On the right of a wheelchair's frame, one plate carries the seat's slide rail and the pivot of its tilting crank. Datum: the crank's pivot; x forward, y up.

- Frame bar: its side face runs from y −30 to −10, with M6 threads at y −20, x 18.5, −41.5, −101.5 and −221.5.
- Slide rail, on the outer face: 20 wide, M5 screws at y 17, x −45, −105, −165 and −225.
- Crank stud, on the outer face: 14 mm spigot 7 long, 34 mm foot, and an M8 screw through it from inside.
- The crank swings 4 mm off the outer face. A battery box stands 2 mm off the inner face.
- A cross-member's edge is at x −241.

The crank pulls 3 kN forward and 1 kN down, 9 mm off the face. Two plates a year.

Both neighbours run close, so no screw head may stand proud. The plate is 12 thick: that takes the stud's 7 mm spigot, with room behind it for the sunk head of the M8 screw on the battery's side, and gives the rail's M5 screws full threads. The four M6 screws into the frame bar are countersunk from outside, clear of the crank.

It is flat 6061, 269 × 65, laser-cut; drilling, reaming, countersinking and tapping follow. The lower edge is flush with the bar's underside, and the rear end stops 1 mm short of the cross-member. Above the rail 8 mm of plate remain.

The spigot's reamed hole carries the crank's 3 kN by bearing, so the M8 screw only holds the foot down against tipping. Two slots, 66 × 13, between the rail and the lower screws take out a little weight.

CAD program (FreeCAD, mm):

```python
"""Right guide plate."""

import FreeCAD as App
import Part
from FreeCAD import Vector

CLEAR = {3: 3.4, 4: 4.5, 5: 5.5, 6: 6.6, 8: 9, 10: 11, 12: 13}  # ISO 273 clearance holes
SUNK_HEAD = 2.24  # ISO 10642 head, times the thread
CROSS_W = 50
CROSS_Z = 361
CROSS_FRONT, CROSS_REAR = 150, -419
FRAME_X = (CROSS_FRONT + CROSS_REAR) / 2
BAR_T = 20
STUD_SPIGOT_D = 14
RAIL_PITCH = 60
CRANK_X = -153
CRANK_Z = 391
SEAT_RAIL_Z = 408
SEAT_RAIL_REAR, SEAT_RAIL_FRONT = -395, -181
SEAT_RAIL_HOLES = [(SEAT_RAIL_REAR + SEAT_RAIL_FRONT) / 2 + (k - 1.5) * RAIL_PITCH for k in range(4)]
GUIDE_T = 12
GUIDE_TOP = 426
GUIDE_FRONT = -124
GUIDE_SCREWS = [FRAME_X - k * RAIL_PITCH for k in (0, 1, 2, 4)]
Z = Vector(0, 0, 1)


def slot(x, y, length, width):
    """A slot along x through the plate, with its overall length."""
    r, half = width / 2, (length - width) / 2
    z = -GUIDE_T / 2
    a, b = Vector(x - half, y - r, z), Vector(x + half, y - r, z)
    c, d = Vector(x + half, y + r, z), Vector(x - half, y + r, z)
    wire = Part.Wire([
        Part.LineSegment(a, b).toShape(),
        Part.Arc(b, Vector(x + half + r, y, z), c).toShape(),
        Part.LineSegment(c, d).toShape(),
        Part.Arc(d, Vector(x - half - r, y, z), a).toShape(),
    ])
    return Part.Face(wire).extrude(Vector(0, 0, GUIDE_T))


def sink(point, way, head, d, depth):
    """A countersunk hole at a point, into a face that looks along way."""
    rise = (head - d) / 2
    cone = Part.makeCone(head / 2, d / 2, rise, point, way * -1)
    return cone.fuse(Part.makeCylinder(d / 2, depth - rise, point - way * rise, way * -1))


def guide_plate(face):
    """Carries a seat rail and a crank. The origin is the crank's pivot, x forward, y up; face is the sign of outboard along z."""
    low, top, rear, front = CROSS_Z - CRANK_Z, GUIDE_TOP - CRANK_Z, CROSS_REAR + CROSS_W / 2 + 1 - CRANK_X, GUIDE_FRONT - CRANK_X
    plate = Part.makeBox(front - rear, top - low, GUIDE_T, Vector(rear, low, -GUIDE_T / 2))
    for radius, corners in ((3, [(rear, low), (front, low), (rear, top)]), (20, [(front, top)])):
        places = [Vector(x, y, 0) for x, y in corners]
        plate = plate.makeFillet(radius, [e for e in plate.Edges if any((e.CenterOfMass - p).Length < 1e-3 for p in places)])

    for x in (-329, -247):
        plate = plate.cut(slot(x - CRANK_X, -3, 66, 13))
    plate = plate.cut(sink(Vector(0, 0, -face * GUIDE_T / 2), Z * -face, SUNK_HEAD * 8, STUD_SPIGOT_D, GUIDE_T))  # the crank's stud and its screw
    for x in SEAT_RAIL_HOLES:
        plate = plate.cut(Part.makeCylinder(5 / 2, GUIDE_T, Vector(x - CRANK_X, SEAT_RAIL_Z - CRANK_Z, -GUIDE_T / 2)))  # M5
    for x in GUIDE_SCREWS:
        plate = plate.cut(sink(Vector(x - CRANK_X, low + BAR_T / 2, face * GUIDE_T / 2), Z * face, SUNK_HEAD * 6, CLEAR[6], GUIDE_T))
    return plate


result = guide_plate(1)
Part.show(result)
```
